We need the rear half of the core of a handheld microphone's drum, 200,000 a year, which shuts the air space behind a loudspeaker and carries half of each end joint, under 5 N·m of bending below and 1.6 N·m above. Measured from the drum's centre, the front half meets it on the axis plane, with 4.2 mm bosses 1 mm proud at 29.5 mm to each side and 14 mm up and down; the 50 mm square speaker (20 mm deep, 44 mm opening, holes 41 mm apart, 2 mm gasket) faces back inside a sleeve of 36.9 mm inner radius. Caps seat 28.25 mm up and down, each with a 4 mm lug at the back; an M34 x 2 collar clamps the upper one, an M28 x 2 tube the lower one, down to 38.25 mm, and a silicone boot grips a 17.6 mm post ending 58 mm up. The battery's carrier hangs inside the lower end by an 18.8 mm flange, on a 14 mm neck with flats 11 mm apart at front and back.

The part joins a sealed box to two threaded ends, so I mould it in ABS as one half of a core split through the axis. Half-threads, post and box then all draw straight out, with 0.6° of draft and no unscrewing gear.

The main walls are 2 mm. The baffle's outer face lies 22 mm from the axis, and the speaker's bosses stand 1.4 mm above it. They stop the rim there, so the 2 mm gasket is squeezed by 30% however hard the screws are driven.

A rebate 1.4 mm deep runs round the chamber's edge for a lap with the front half, which sets the two in line to 0.1 mm. Four 1 mm deep counterbores take that half's bosses, with 0.3 mm of play all round. The screws that join them lie in wells in the flanks, with their heads under the sleeve.

Bending from both ends arrives at the decks, so ribs 1.5 mm thick and 5 mm high stand on the inside of each, in line with the neck and the spigot. Notches at the back take the caps' lugs.

The model, in CadQuery:

```python
"""Rear chassis."""

from math import radians, tan
import cadquery as cq

WALL = 2
PLAY = 0.2  # running play between mouldings
SEAM = 0.1  # gap at joints that show
CORNER, RIB_ROOT = WALL / 2, 0.4  # radii inside mouldings
DRAFT = 0.6
SLOPE = tan(radians(DRAFT))
PITCH, THREAD_DEPTH, CREST = 2, 1.1, 0.35
THREAD_PLAY, TIGHT = 0.25, 0.12  # off the male's radius, and how far it is drawn onto one flank
HANDLE_THREAD = 28
SPIGOT_L = 8
DRUM_R = 37.5
LIP_Z, LIP_R = 26.75, 36  # the caps' rims
DECK_Z = 28.25  # the chassis's ends
TOP_Z, BOTTOM_Z = 30.75, -DECK_Z - WALL
LUG_W, LUG_L = 4, 2  # keys each cap to the chassis
WRAP_Z = LIP_Z - SEAM
GRILLE_R, GRILLE_T = DRUM_R - SEAM, 0.5
SCREW_L = 9.5
PILOT_D = 1.7
CLEAR_D = 2.5
BOSS_D = 4.4
CHASSIS_R, DECK_R = GRILLE_R - GRILLE_T - SEAM, LIP_R - PLAY
NECK_THREAD, NECK_BORE, NECK_Z, SPIGOT_BORE = 34, 28, 37.75, 21  # M34 x 2
POST_R, POST_Z = 8.8, 58
SPIGOT_Z = BOTTOM_Z - SPIGOT_L
BAFFLE_Y = 22
BAY_Z = 25.25
CHASSIS_SCREWS = [(x, z) for x in (-29.5, 29.5) for z in (-14, 14)]
GUSSET_X, GUSSET_H, GUSSET_T = (7.5, 13), 5, 1.5  # ribs that carry the neck and the spigot
FLANK_X = 36  # flats for the gate
ROOM_X, ROOM_ROUND = DECK_R - WALL - PLAY, 1.5  # the speaker chamber
LAP_W, LAP_H = 1, 1.4  # the halves overlap all round the speaker chamber
WELL_D = 5.2
WELL_FLOOR = 3
REGISTER = 1
SPEAKER_HOLE = 44
SPEAKER_PITCH = 41
SPEAKER_SCREWS = [(i * SPEAKER_PITCH / 2, k * SPEAKER_PITCH / 2) for i in (-1, 1) for k in (-1, 1)]
GASKET_T = 2
SQUEEZE = 0.3
SPEAKER_Y = BAFFLE_Y + GASKET_T * (1 - SQUEEZE)
CARRIER_NECK = 7
CARRIER_FLAT = 5.5
BOOT_L = 5
BEAD = 0.7
BEAD_L = 1.5


def facing(y):
    """A workplane at y, with x to the right and z up; it extrudes toward the front."""
    return cq.Workplane("XZ", origin=(0, y, 0))


def threaded(r, z0, z1, phase):
    """A threaded rod, whose crest passes the +x side at the height phase."""
    foot, root = CREST / 2 + THREAD_DEPTH * tan(radians(30)), r - THREAD_DEPTH
    rails = [
        cq.Wire.makeHelix(PITCH, PITCH / 4, x, cq.Vector(0, 0, z0 + (phase - z0) % PITCH + z)).Edges()[0]
        for x, z in [(root, -foot), (r, -CREST / 2), (r, CREST / 2), (root, foot), (root, PITCH - foot)]
    ]
    quarter = [cq.Face.makeRuledSurface(a, b) for a, b in zip(rails, rails[1:])]
    skin = cq.Shell.makeShell([
        face.moved(cq.Location(cq.Vector(0, 0, k * PITCH / 4), cq.Vector(0, 0, 1), 90 * k))
        for k in range(-12, 4 * int((z1 - z0) / PITCH + 2))
        for face in quarter
    ])
    blank = cq.Solid.makeCylinder(r + 1, z1 - z0, cq.Vector(0, 0, z0))
    return min(blank.split(skin).Solids(), key=lambda part: part.BoundingBox().xlen)


def stud(d, foot, tip, phase):
    """A male thread between two heights, with a lead-in at its tip."""
    r = d / 2 - THREAD_PLAY
    lead_in = cq.Solid.makeCone(
        r - THREAD_DEPTH - SEAM, r - THREAD_DEPTH + d / 2, d / 2,
        cq.Vector(0, 0, tip), cq.Vector(0, 0, foot - tip),
    )
    return cq.Workplane(obj=threaded(r, min(foot, tip), max(foot, tip), phase)).intersect(lead_in)


def storey(r, z0, z1, depth=None):
    """Half a drum on the +y side, its ends drafted from the parting, cut flat at depth."""
    depth = depth or r + 1
    drum = cq.Workplane("XY", origin=(0, 0, z0)).circle(r).extrude(z1 - z0)
    return (
        cq.Workplane("YZ")
        .polyline([(0, z0), (depth, z0 + depth * SLOPE), (depth, z1 - depth * SLOPE), (0, z1)])
        .close()
        .extrude(r + 1, both=True)
        .intersect(drum)
    )


def rounded(room, radius, mouth=0):
    """A hollow with all its corners rounded, but for those of its mouth, which lies at that y."""
    return room.edges().filter(lambda edge: abs(edge.Center().y - mouth) > 0.01).fillet(radius)


def bay(x0, x1, z0, z1, y, draft=DRAFT):
    """A drafted recess that opens from y toward +y."""
    flare = 2 * (DRUM_R - y) * tan(radians(draft))
    return (
        facing(y)
        .center((x0 + x1) / 2, (z0 + z1) / 2)
        .rect(x1 - x0, z1 - z0)
        .workplane(offset=y - DRUM_R)
        .rect(x1 - x0 + flare, z1 - z0 + flare)
        .loft()
    )


def slots(points, length, width, y, end, angle=0):
    """Drafted slots that widen from y to end."""
    flare = 2 * (end - y) * SLOPE
    tools = cq.Workplane("XY")
    for x, z in points:
        tools = tools.union(
            facing(y)
            .center(x, z)
            .slot2D(length, width, angle)
            .workplane(offset=y - end)
            .slot2D(length + flare, width + flare, angle)
            .loft()
        )
    return tools


def wells(width, y):
    """The notches in the rear half's flanks in which the screws' heads lie."""
    reach = 0.6 * CHASSIS_SCREWS[-1][0]
    return slots([(x * 1.3, z) for x, z in CHASSIS_SCREWS], reach + width, width, y, DRUM_R)


def lap(inner, outer):
    """A frame on the parting face, from inner to outer beyond the speaker chamber's edge."""
    core, frame = [
        facing(0)
        .rect(2 * (ROOM_X + grow), 2 * (DECK_Z - WALL + grow))
        .extrude(-LAP_H)
        .edges("|Y")
        .fillet(CORNER + grow)
        for grow in (inner, outer)
    ]
    return frame.cut(core)


def chassis_room(face_y):
    """The inside of a chassis half: speaker chamber, neck with post, and spigot, each shut off from the others."""
    chamber = bay(-ROOM_X, ROOM_X, -TOP_Z, TOP_Z, 0, -DRAFT).intersect(
        storey(CHASSIS_R - WALL, WALL - DECK_Z, DECK_Z - WALL, face_y - WALL)
    )
    gussets = [(i * x, k * (DECK_Z - WALL)) for x in GUSSET_X for i in (-1, 1) for k in (-1, 1)]
    gusset_tip = DECK_Z - WALL - GUSSET_H
    return (
        rounded(chamber, ROOM_ROUND)
        .cut(slots(gussets, 2 * GUSSET_H, GUSSET_T, 0, face_y, 90))
        # the ribs' roots on the chamber's floor
        .edges()
        .filter(
            lambda edge: abs(edge.Center().y + WALL - face_y) < 0.01
            and abs(abs(edge.Center().z) - gusset_tip) < GUSSET_H / 2
        )
        .fillet(RIB_ROOT)
        .union(rounded(storey(NECK_BORE / 2, DECK_Z, NECK_Z - WALL), CORNER))
        .union(storey(POST_R - WALL, DECK_Z + WALL, POST_Z + 20))
        .union(rounded(storey(SPIGOT_BORE / 2, SPIGOT_Z + WALL, -DECK_Z), CORNER))
        .union(storey(CARRIER_NECK + PLAY, SPIGOT_Z - 20, -DECK_Z - WALL, CARRIER_FLAT + PLAY))
    )


def chassis_half(face_y, phase):
    """The shell that both halves share, on the +y side."""
    neck = stud(NECK_THREAD, LIP_Z, NECK_Z + SEAM, phase + TOP_Z - TIGHT).intersect(storey(NECK_THREAD, 0, NECK_Z))
    spigot = stud(HANDLE_THREAD, -LIP_Z, SPIGOT_Z - SEAM, phase + BOTTOM_Z + TIGHT).intersect(
        storey(HANDLE_THREAD, SPIGOT_Z, 0)
    )
    return (
        storey(CHASSIS_R, -WRAP_Z, WRAP_Z)
        .intersect(bay(-FLANK_X, FLANK_X, -TOP_Z, TOP_Z, 0, -DRAFT))
        .union(storey(DECK_R, -DECK_Z, DECK_Z))
        .union(neck)
        .union(storey(POST_R - BEAD - SEAM, 0, POST_Z - WALL))
        .union(storey(POST_R, 0, POST_Z - BOOT_L - SEAM))
        .union(storey(POST_R, POST_Z - BOOT_L + BEAD_L, POST_Z))
        # the post's foot on the neck
        .edges(cq.selectors.NearestToPointSelector((0, POST_R / 2, NECK_Z)))
        .fillet(CORNER)
        .union(spigot)
        .cut(chassis_room(face_y))
    )


rear = (
    chassis_half(BAFFLE_Y, 0)
    .union(wells(WELL_D + 2 * WALL, 0).intersect(storey(CHASSIS_R - WALL / 2, -BAY_Z, BAY_Z, BAFFLE_Y)))
    .cut(wells(WELL_D, WELL_FLOOR))
    .cut(lap(-CORNER / 2, LAP_W))
    .cut(rounded(bay(-DRUM_R, DRUM_R, -BAY_Z, BAY_Z, BAFFLE_Y), CORNER, DRUM_R))
)
for z in (WRAP_Z + SEAM / 2, -TOP_Z):  # notches for the caps' lugs
    rear = rear.cut(
        bay(-LUG_W / 2 - SEAM, LUG_W / 2 + SEAM, z, z + TOP_Z - WRAP_Z - SEAM / 2, LIP_R - LUG_L - PLAY)
    )

boss = cq.Solid.makeCone(BOSS_D / 2, BOSS_D / 2 - SEAM, SCREW_L)
pilot = cq.Solid.makeCone(PILOT_D / 2, PILOT_D / 2 - SCREW_L * SLOPE, SCREW_L)
rear = (
    rear
    .union(facing(BAFFLE_Y).pushPoints(SPEAKER_SCREWS).eachpoint(lambda loc: boss.moved(loc), True))
    .union(facing(BAFFLE_Y).pushPoints(SPEAKER_SCREWS).circle(BOSS_D / 2).extrude(BAFFLE_Y - SPEAKER_Y))
    .cut(facing(SPEAKER_Y).pushPoints(SPEAKER_SCREWS).eachpoint(lambda loc: pilot.moved(loc), True))
    .cut(facing(BAFFLE_Y).circle(SPEAKER_HOLE / 2).extrude(WALL))
    .cut(facing(0).pushPoints(CHASSIS_SCREWS).circle(CLEAR_D / 2).extrude(-WELL_FLOOR))
    .cut(facing(0).pushPoints(CHASSIS_SCREWS).circle(BOSS_D / 2 + PLAY).extrude(-REGISTER))
)

result = rear
```
